The hub of a crane's rope drum is a pipe that sticks out beyond the drum's end. The end flange holds it at one place; a second support deeper inside must stop it from tilting.

- The hub's outside is 406.4 mm and the drum shell's bore 458 mm. The support must join the two.
- It sits 70 mm inward of the end flange, which is welded on afterwards and closes the space between them.
- The hub's overhung load presses on it with up to 143 kN, first one way and then the other as the drum turns.
- Pipe sizes vary a little as delivered; the fitter can dress the edges.
- One a drum, twenty drums a year.

Filling a 26 mm space between two pipes takes only a flat ring, so I cut it from S355 plate.

It is 457.6 mm outside and 406.8 mm inside. That leaves 0.4 mm on each diameter to slide it over the hub and into the shell, a gap the welds close easily. If a pipe comes tight, the fitter grinds the edge.

At 20 mm thick, the ring takes the tilting load at 143,000 / (406 × 20) = 18 MPa on the hub's projected area. The load reverses with every turn, so this low figure helps the welds more than the plate.

Once the end flange is on, the space between the two would be sealed. An 8 mm hole, midway across the ring, lets hot air out during the last weld. It leaves almost 9 mm of metal on either side.

The part in FreeCAD (millimetres):

```python
"""Hub disc."""

import FreeCAD as App
import Part
from FreeCAD import Vector

WELD_GAP = 0.4  # across a cut plate that is welded into a pipe or box, or over a shaft; the fitter dresses it to the pipe as delivered
DRUM_D = 508
DRUM_WALL = 25
DRUM_DISC_T = 20
HUB_D = 406.4
HUB_VENT = 8


def through(part, d, t, spots):
    """Holes along z through the part that is being built."""
    for x, y in spots:
        part = part.cut(Part.makeCylinder(d / 2, t + 2, Vector(x, y, -1)))
    return part


def disc(d, bore, t, *holes):
    """A ring or a length of round tube on z = 0."""
    ring = Part.makeCylinder(d / 2, t)
    ring = through(ring, bore, t, [(0, 0)])
    for hole, spots in holes:
        ring = through(ring, hole, t, spots)
    return ring


result = disc(DRUM_D - 2 * DRUM_WALL - WELD_GAP, HUB_D + WELD_GAP, DRUM_DISC_T, (HUB_VENT, [(0, (DRUM_D - 2 * DRUM_WALL + HUB_D) / 4)]))
Part.show(result)
```
